In a noodle-cutting robot, a dough carriage slides on two horizontal 16 mm rods inside a steel box, and this part holds the rods' far ends. Take as datum the point on the box floor below the feed screw, in the plane of the rod ends. The rods lie 55 mm to each side and 49.3 mm up, and their ends are tapped M8. The screw's end bearing bolts to the same plane, with two M4 holes 18.5 mm to each side, 36 mm up; the screw itself ends 1.5 mm short of that plane. In the floor, 19.3 mm inboard, M5 screws come up 55 mm to each side and 4 mm dowels stand 38 mm to each side. The box wall is 13 mm behind the rod ends. When a cook leans on the dough board, one rod presses down with about 500 N and the other pulls up with about 300 N. We need 300 a year, for damp, floury air.

The rods must stay true to the floor, while their ends only need holding, so one folded angle of 2.66 mm mild steel does the job. The upright is 150 mm wide and 66 mm high, and the foot, 31 mm long, runs inboard under the rods. With only 13 mm to the wall, the foot can't go outward; the sheet and an 8 mm screw head take 10.7 mm.

Each rod hole stands in line with a foot screw, so the 300 N pull has only some 20 mm of foot to bend. The foot's 6.4 mm holes take pressed-in M5 nuts, since nobody can hold a loose nut under the rods.

A fold alone would not place the rod holes well enough. I laser-cut and fold the blank first, then drill the 8.2 mm rod holes, the 4.1 mm dowel holes and the others in one jig. Zinc plating follows, for the damp.

CAD program (CadQuery, mm):

```python
"""Tail end bracket. The origin lies on the floor below the feed screw, at the upright's outer face: 2.66 mm outboard of the rod ends. X points outboard, Z up."""

import cadquery as cq

SHEET_T = 2.66
CLEAR = {3: 3.4, 4: 4.5, 5: 5.5, 6: 6.6, 8: 9}  # clearance holes for metric screws
CLINCH_HOLE = {3: 4.2, 4: 5.4, 5: 6.4}  # for self-clinching standoffs and nuts; a stud's hole is its thread's size
DOWEL_D = 4
DOWEL_SLIP = DOWEL_D + 0.1
ANGLE_T = 3
TOP_Z = 645
CHASSIS_Z = TOP_Z + ANGLE_T
FLOOR_Z = CHASSIS_Z + SHEET_T
ROD_PITCH = 110
ROD_Z = 700
BRACKET_W, BRACKET_FOOT, BRACKET_H, BRACKET_DOWEL_Y, ROD_HOLE = 150, 31, 66, 38, 8.2
FEED_AXIS = 36
TAIL_HOLES = 37

BRACKET_HOLES = [(9 - BRACKET_FOOT, side * ROD_PITCH / 2) for side in (-1, 1)]
BRACKET_DOWELS = [(9 - BRACKET_FOOT, side * BRACKET_DOWEL_Y) for side in (-1, 1)]


def rod_bracket():
    return (
        cq.Workplane("XZ")
        .moveTo(-BRACKET_FOOT, 0)
        .lineTo(-2 * SHEET_T, 0)
        .tangentArcPoint((0, 2 * SHEET_T), relative=False)
        .lineTo(0, BRACKET_H)
        .lineTo(-SHEET_T, BRACKET_H)
        .lineTo(-SHEET_T, 2 * SHEET_T)
        .tangentArcPoint((-2 * SHEET_T, SHEET_T), relative=False)
        .lineTo(-BRACKET_FOOT, SHEET_T)
        .close()
        .extrude(BRACKET_W / 2, both=True)
        .copyWorkplane(cq.Workplane("XY"))
        .pushPoints(BRACKET_HOLES)
        .circle(CLINCH_HOLE[5] / 2)
        .cutBlind(SHEET_T)
        .pushPoints(BRACKET_DOWELS)
        .circle(DOWEL_SLIP / 2)
        .cutBlind(SHEET_T)
        .copyWorkplane(cq.Workplane("YZ"))
        .pushPoints([(side * ROD_PITCH / 2, ROD_Z - FLOOR_Z) for side in (-1, 1)])
        .circle(ROD_HOLE / 2)
        .cutBlind(-SHEET_T)
    )


bracket = (
    rod_bracket()
    .copyWorkplane(cq.Workplane("YZ"))
    .pushPoints([(side * TAIL_HOLES / 2, FEED_AXIS) for side in (-1, 1)])
    .circle(CLEAR[4] / 2)
    .cutBlind(-SHEET_T)
)

result = bracket
```
